At each pivot of a squeegee linkage, an M8 screw is drawn tight while an arm must still turn freely round it. This part sits on the screw, takes the clamping force and serves as the journal. The arm with its bush flanges is 19.6 mm high, and its polymer bushes have a bore of 20.03 mm. Flat steel faces close on the part from above and below. Up to 1,000 N acts sideways when one tip of the squeegee snags, and the arm swings 20° each way. Dirty water and detergent get in, and nobody greases it. Four per robot make 8,000 a year.

The length decides whether the arm turns: at 20 mm the sleeve stands 0.4 mm taller than the arm and its flanges, so the screw clamps the sleeve and never the arm.

The outside is 19.95 mm, which gives 0.08 mm of running clearance in the bushes. An 8.5 mm bore passes the M8 screw. The remaining ring has π/4 × (19.95² − 8.5²) = 256 mm², so even 10 kN of screw force means only 39 MPa.

Turning gives a smooth journal with end faces square to it, which cut tube would not. Stainless 303 machines freely and needs no plating that would wear off in the bush. Both outer edges have 0.5 mm chamfers, so they enter the bushes without scraping.

The model, in CadQuery:

```python
"""Pivot sleeve."""

import cadquery as cq

SHOULDER = 20
SLEEVE_D = 20
SLEEVE_R, SLEEVE_BORE = SLEEVE_D / 2 - 0.025, 8.5

result = (
    cq.Workplane("XY")
    .circle(SLEEVE_R)
    .extrude(SHOULDER)
    .faces("<Z or >Z")
    .edges()
    .chamfer(0.5)
    .faces("<Z")
    .workplane(origin=(0, 0, 0))
    .hole(SLEEVE_BORE)
)
```
